A relay plugs into a socket with eight flat blades, and each needs a sprung contact: 4,000,000 a year. Heights are in mm above the contact's lower end.
- It is welded to the upright end of a brass strip, 1.0 thick and 4.5 wide, which ends at 4.2.
- The blade, 2.6 × 0.5, comes from above through a slot 0.9 wide at its lower end. Its tip stops at 7.3.
- The plastic pocket is 3.6 along the blade's width and 3.4 across it, under a deck at 12.2. Four of the eight are only 3.25 across, as the wall between the two closest rows stands 1.55 from the blade's middle. On one narrow side its wall ends at 6.2, with free space below; that edge may take the pull when the relay is drawn.
- It carries 12 A.
- Pushing in takes 10 N at most per blade; pulling out takes at least 2 N.
- The weld should not carry the spring force.

Two facing jaws give two current paths and cancel their side forces. They are cut and curled in one piece from pre-tinned phosphor bronze, 0.5 mm thick and 3 mm wide, in a progressive die. Together they offer 3 mm², or 4 A/mm².

The gap at rest is 0.1 mm, so the blade moves each jaw by 0.2 mm. Each jaw should then press with about 7.5 N. At a friction of 0.17 the pair holds with 2.6 N; the force is still to be tested.

Lips flared at 30° open a mouth of 1.3 mm, wider than the slot above, so the blade cannot miss.

A U-shaped band joins the jaws on one side between 4.2 and 6.1 mm. It reacts their force above the weld, and its upper edge meets the pocket's wall when the relay is pulled. Below it, two flat tails straddle the strip, where both welding electrodes can reach.

CAD program (OpenSCAD, mm):

```openscad
// Blade contact.

$fn = 96;

STRIP_T = 1;
BLADE_JAWS = [0.5, 3, 0.1, 1.3];  // stock, width, gap at rest, lip; 7.5 N a jaw on a blade of 0.5
// from the tails' end
JOGGLE = [2.7, 3.8];
BAND = [4.2, 6.1];
JAW_ROOT = 6.4;
JAW_THROAT = 10.6;
JAW_FLARE = 30;
JAW_BEND = 2;  // inner radius, in thicknesses
eps = 0.01;

function heading(a, b) = atan2(b[1] - a[1], b[0] - a[0]);
function left(h) = [-sin(h), cos(h)];

// The points of a rounded corner at b, on a line that runs this far to the left of the path.
function bend(a, b, c, radius, shift) =
    let (
        h = heading(a, b),
        turn = heading(b, c) - h,
        side = sign(turn),
        start = b - radius * tan(abs(turn) / 2) * [cos(h), sin(h)],
        centre = start + side * radius * left(h),
        steps = ceil(abs(turn) / 360 * $fn)
    )
    [for (i = [0:steps]) centre + (shift - side * radius) * left(h + turn * i / steps)];

// One edge of a bent strip.
function edge(path, radius, shift) =
    let (n = len(path))
    [
        path[0] + shift * left(heading(path[0], path[1])),
        for (i = [1:n - 2]) each bend(path[i - 1], path[i], path[i + 1], radius, shift),
        path[n - 1] + shift * left(heading(path[n - 2], path[n - 1]))
    ];

function reversed(points) = [for (i = [len(points) - 1:-1:0]) points[i]];

// A strip that is bent along this centre line in the YZ plane.
module folded(path, width, thickness, radius) {
    rotate([90, 0, 90])
        linear_extrude(width, center = true)
            polygon(concat(
                edge(path, radius + thickness / 2, thickness / 2),
                reversed(edge(path, radius + thickness / 2, -thickness / 2))
            ));
}

// One side of a contact: tail, joggle, band, jaw and lip.
function jaw_path(stock, gap, lip) =
    let (
        r = (JAW_BEND + 0.5) * stock,
        tail = (STRIP_T + stock) / 2,
        to_throat = [(gap + stock) / 2, JAW_THROAT - JAW_ROOT],
        tangent = asin(r / norm(to_throat)),
        lean = tangent - atan2(to_throat[0], to_throat[1]),
        length = r / tan(tangent) + r * tan((lean + JAW_FLARE) / 2),
        y = r - length * sin(lean),
        z = JAW_ROOT + length * cos(lean)
    )
    [
        [tail, 0], [tail, JOGGLE[0]], [r, JOGGLE[1]], [r, JAW_ROOT],
        [y, z], [y + lip * sin(JAW_FLARE), z + lip * cos(JAW_FLARE)]
    ];

// A half ring round -x, with short ends that run into the jaws.
module band(stock) {
    inner = JAW_BEND * stock;
    outer = (JAW_BEND + 1) * stock;
    translate([0, 0, BAND[0]])
        linear_extrude(BAND[1] - BAND[0]) {
            difference() {
                circle(outer);
                circle(inner);
                translate([0, -outer - eps]) square([outer + eps, 2 * (outer + eps)]);
            }
            for (y = [inner, -outer])
                translate([-eps / 100, y]) square([eps, stock]);
        }
}

// The jaws open along y, and the band closes round -x; it bears their force, so that the weld on the tails doesn't.
module jaws(stock, width, gap, lip) {
    for (side = [0, 1])
        mirror([0, side, 0])
            folded(jaw_path(stock, gap, lip), width, stock, JAW_BEND * stock);
    translate([-width / 2, 0, 0]) band(stock);
}

jaws(BLADE_JAWS[0], BLADE_JAWS[1], BLADE_JAWS[2], BLADE_JAWS[3]);
```
